The driver's cab of a forge vehicle stands on four rubber mounts with M16 threads, 940 mm apart across and 1,290 mm apart lengthwise. The floor joins them to the walls, whose inner faces are 260 mm ahead of the front mounts, 1,405 mm behind them and 550 mm either side of the middle. Measured back from the front mounts, it holds the seat at 330 and 730 mm (290 mm either side), pedals at 50 mm (240 and 360 mm either side) and a controller at 1,230 mm (70 and 330 mm to the right), all with M8 screws. A control box is mounted at 1,230 mm too, 60 and 320 mm to the left. A harness needs a 100 mm hole at 1,060 mm on the middle line. Seat and driver weigh 170 kg. The cab is hosed out. Three a year.

I make the floor one flat plate, so there are no ribs to trap dirt and nothing stands between it and the mounts. It is laser cut from 9.53 mm S235, 1,665 × 1,100 mm, with corners rounded to follow the walls, to which it is welded.

If a strip 600 mm wide carried the seat alone between the mounts, 1.7 kN would bend it with 43 MPa and let it sag 7 mm; the walls hold it stiffer than that. Half the thickness would sag eight times as far. The thickness also holds M8 threads directly, so seat, pedals, controller and control box need no nuts under a floor that is hard to reach once the cab is on.

The mounts' holes are 17.5 mm. Two M20 threads near the pedals take drain valves, which let wash water out. The harness hole is level with the floor, so if it were open, or only had its edge covered, water would run down it too. I close it with a rubber grommet that grips the 100 mm hole and seals round each cable.

The model, in CadQuery:

```python
"""Cab floor. x points to the rear, y to the right and z up; the origin lies on the middle line, 265 mm ahead of the front mounts, at half the plate's thickness.
The constants count x from the vehicle's front axle, which puts the front mounts at 2900."""

import cadquery as cq

WALL = 9.53
TREAD = 4.76
CLEARANCE = {4: 4.5, 6: 6.6, 8: 9, 10: 11, 12: 13.5, 16: 17.5, 20: 22, 24: 25, 30: 33}
SIDES = (-1, 1)  # left, right
NIPPLE_D = 20
HARNESS_X = 3960
CAB_X = 2635
CAB_END = 4310
CAB_Y = 555
PILLAR_R = 35
CAB_FEET = [(x, s * 470) for x in (2900, 4190) for s in SIDES]
DRAINS = [(3090, y) for y in (120, 205)]
SEAT_X = 3430
DASH_X = 2800
CONTROL_X = 4130
SEAT_BOLTS = [(SEAT_X + x, y) for x in (-200, 200) for y in (-290, 290)]
CONTROL_Y = -190
CONTROLLER_Y = 200
HARNESS_D = 100

front, rear, y = CAB_X + TREAD + 0.5, CAB_END - TREAD, CAB_Y - TREAD
control_bolts = [(CONTROL_X, y + k * 130) for y in (CONTROL_Y, CONTROLLER_Y) for k in SIDES]
dash_bolts = [(DASH_X + 150, s * 300 + k * 60) for s in SIDES for k in SIDES]

top = cq.Workplane("XY", origin=(-CAB_X, 0, WALL / 2))
plate = (
    cq.Workplane("XY", origin=((front + rear) / 2 - CAB_X, 0, 0))
    .box(rear - front, 2 * y, WALL)
    .edges("|Z")
    .fillet(PILLAR_R + 1)
    .copyWorkplane(top)
    .pushPoints(CAB_FEET)
    .hole(CLEARANCE[16])
    .pushPoints([(HARNESS_X, 0)])  # harness, in a grommet that seals round each cable
    .hole(HARNESS_D)
    .pushPoints(SEAT_BOLTS + control_bolts + dash_bolts)
    .hole(8)
    .pushPoints(DRAINS)
    .hole(NIPPLE_D)
)

result = plate
```
